We need the outer nut of a brake caliper spreader's double screw. It pushes a jaw plate. Datum: the plate's seat, z = 0, plate side positive.

The plate has a hexagon hole 17.4 mm across flats, 1.5 mm deep, under a 25 mm recess; its face is at z = 4, and a DIN 471 17 x 1 circlip holds it. The hub carries an M24 x 1 left-hand thread. When closed, its 26 mm shoulder stops the nut at z = -18 and its end is at -1.6. The nut then runs 10 mm outwards. A handle strip with a 26.25 mm hole can float 0.1 mm past that shoulder.

A 20.4 mm spring pushes with 143 N at z = -1.4. There too sits the shoulder of a key, whose 7 mm hexagon tenon, 2 mm long, is riveted over to a 10 mm head. The key must not turn.

Thrust reaches 8.5 kN, and 14 kN pulls on the key at full opening. 20,000 a year.

A cup does this job: threaded inside, with a floor that seats the spring and holds the key. Its outside is 26 mm, so the mouth enters the strip's hole instead of rubbing on the strip. That leaves 1 mm of wall beside the thread and 0.9 mm at the relief, where 8.5 kN over 71 mm² is 120 MPa. At full opening the key's 14 kN passes through the same wall and makes 197 MPa, still far below the yield of steel at 38 HRC, about 1000 MPa. The thread runs 14.6 mm up from the mouth to a 2 mm relief at the floor.

The web under the neck is 2 mm thick, with a hexagon hole 7.1 mm across flats. A 90 degree countersink, 8.6 mm wide, lets the riveted head fill the web instead of only lying on it. A 13 mm hollow above gives room to form that head.

A 32 x 3 mm flange backs the plate outside its recess, and a 17.2 mm hexagon keys it. The blank is cold formed from 23MnB4, then bored, threaded, grooved, broached and tempered to about 38 HRC.

The model, in CadQuery:

```python
"""Nut sleeve. Shoulder on z = 0, mouth towards -z."""

import math

import cadquery as cq

CHAMFER = 0.3
EXTERNAL_CIRCLIP_GROOVE = 16.2  # groove diameter
FLANGE_D, FLANGE_T = 32, 3  # backs the plate outside its recess
HEX_FLATS, HEX_D, HEX_L = 17.2, 19.2, 1.55  # hexagon that keys the plate
NECK_D, GROOVE_D, GROOVE_W, GROOVE_LAND = 17, EXTERNAL_CIRCLIP_GROOVE, 1.1, 1.2
NECK_L = HEX_L + GROOVE_W + GROOVE_LAND
NUT_D, NUT_L = 26, 18
NUT_BORE = 13  # the neck's hollow
NUT_WEB = 2  # under that hollow; it holds the key
NUT_THREAD = 24
NUT_DEPTH, NUT_RELIEF_D, RELIEF_W = 16.6, 24.2, 2
NUT_FLOOR = NUT_DEPTH - NUT_L
SINK_D = 8.6  # 90 degree countersink in the nut's web, which the head fills
TENON_FLATS, TENON_PLAY = 7, 0.1  # hexagon in the nut's web


def hexagon(flats):
    return cq.Workplane("XY").polygon(6, flats / math.cos(math.pi / 6))


def turned(profile):
    """A half section of (radius, z) points, revolved about z."""
    return cq.Workplane("XZ").polyline(profile).close().revolve(360, (0, 0, 0), (0, 1, 0))


def flange_and_neck():
    """The shoulder that pushes the plate is on z = 0."""
    part = turned([(0, -FLANGE_T), (FLANGE_D / 2, -FLANGE_T), (FLANGE_D / 2, 0), (GROOVE_D / 2, 0), (GROOVE_D / 2, HEX_L + GROOVE_W),
                   (NECK_D / 2, HEX_L + GROOVE_W), (NECK_D / 2, NECK_L - CHAMFER), (NECK_D / 2 - CHAMFER, NECK_L), (0, NECK_L)])
    key = hexagon(HEX_FLATS).extrude(HEX_L).intersect(cq.Workplane("XY").circle(HEX_D / 2).extrude(HEX_L))
    return part.union(key)


nut = (
    turned([(0, 0), (0, -NUT_L), (NUT_D / 2 - CHAMFER, -NUT_L), (NUT_D / 2, CHAMFER - NUT_L), (NUT_D / 2, 0)])
    .union(flange_and_neck())
    .cut(turned([(0, NUT_FLOOR), (NUT_RELIEF_D / 2, NUT_FLOOR), (NUT_RELIEF_D / 2, NUT_FLOOR - RELIEF_W), (NUT_THREAD / 2, NUT_FLOOR - RELIEF_W),
                 (NUT_THREAD / 2, -NUT_L), (0, -NUT_L)]))
    .copyWorkplane(cq.Workplane("XY", origin=(0, 0, NUT_FLOOR + NUT_WEB)))
    .circle(NUT_BORE / 2)
    .cutBlind(NECK_L)
    .pushPoints([(0, 0)])
    .cskHole(TENON_FLATS, SINK_D, 90)
    .cut(hexagon(TENON_FLATS + TENON_PLAY).extrude(NECK_L, both=True))
)

result = nut
```
